- When the battery is flat, the wearer frees a held object by pushing the prosthetic thumb aside. This part makes the drive let go, then finds its place again.
- It must slip between 1.5 and 3 N m, either way; the motor's own limit is 1.09 N m.
- It sits on the thumb shaft's square, 4.67 mm across flats with its corners turned to 5.97 mm across, and slides along it under load.
- Datum: the face of a bronze wheel, bored 6 mm and 16.6 mm across. A V-groove crosses it, 2 mm wide at the face and 0.5 mm deep, with 30° flanks; seated, it runs parallel to two of the square's flats.
- Five disc springs, 12.5 × 6.2 mm, press from behind: 210 N seated, 285 N after 0.4 mm of lift. They need 3.4 mm of the 5.3 mm between the wheel's face and their washer.
- Recess 17.2 mm across; MoS2 grease. 20 a year.

The plate needs a single raised bar that seats in the wheel's groove and climbs out when overloaded. I make it a ridge across the full 13 mm diameter, 0.5 mm high, with a 0.6 mm crest and 30° flanks. Seated, it goes 0.4 mm deep and leaves 0.1 mm between the flat faces, so the springs' whole force lands on the flanks.

The body is 1.8 mm thick, which fills the length left beside the springs. Its 4.7 mm square hole has 0.03 mm of play on the shaft. A square bears far from the axis, which keeps the side force low and lets the plate slide while carrying torque.

It is turned from 420 stainless, milled down on both sides of the ridge, broached and hardened, because the edges slide under load. The ridge's foot has a 0.5 mm radius. Release depends on friction, so it must run in grease, and each clutch is checked against the 1.5 to 3 N m band.

CAD program (CadQuery, mm):

```python
"""Clutch plate."""

import math
import cadquery as cq

SQUARE = 4.7
SQUARE_R = 0.5
CLUTCH_D = 13
CLUTCH_THICK = 1.8
CLUTCH_GAP = 0.1
DETENT = 0.4
DETENT_CREST = 0.6
RAMP, RAMP_R = 30, 0.5  # slope of the ridge's and the groove's flanks, and the radius at their roots
RAMP_RISE = math.tan(math.radians(RAMP))
RIDGE_FOOT = DETENT_CREST / 2 + (DETENT + CLUTCH_GAP) / RAMP_RISE


def clutch_square(start, end):
    """It bears far from the axis, so that the clutch plate still slides under torque."""
    return (
        cq.Workplane("XY")
        .workplane(offset=start)
        .rect(SQUARE, SQUARE)
        .extrude(end - start)
        .edges("|Z")
        .fillet(SQUARE_R)
    )


def make_clutch_plate():
    """Hardened, with MoS2 grease on ridge and square. Its ridge climbs out of the wheel's groove at 1.5 to 3 N m, more than the drive gives;
    the thumb then swings freely until it clicks back in.
    z = 0 is the plate's flat face, 0.1 mm from the wheel's face when seated; the ridge points to -z, into the wheel, and the springs press at the +z end."""
    high = DETENT + CLUTCH_GAP
    half = [(DETENT_CREST / 2, -high), (RIDGE_FOOT, 0), (CLUTCH_D, 0), (CLUTCH_D, CLUTCH_THICK)]
    ridge_roots = cq.selectors.BoxSelector(
        (-1, -RIDGE_FOOT - 0.1, -0.1), (1, RIDGE_FOOT + 0.1, 0.1)
    )
    disc = cq.Workplane("XY").workplane(offset=-high).circle(CLUTCH_D / 2).extrude(high + CLUTCH_THICK)
    return (
        cq.Workplane("YZ")
        .polyline(half + [(-u, v) for u, v in half[::-1]])
        .close()
        .extrude(CLUTCH_D, both=True)
        .edges(ridge_roots)
        .fillet(RAMP_R)
        .intersect(disc)
        .cut(clutch_square(-high, CLUTCH_THICK))
    )


result = make_clutch_plate()
```
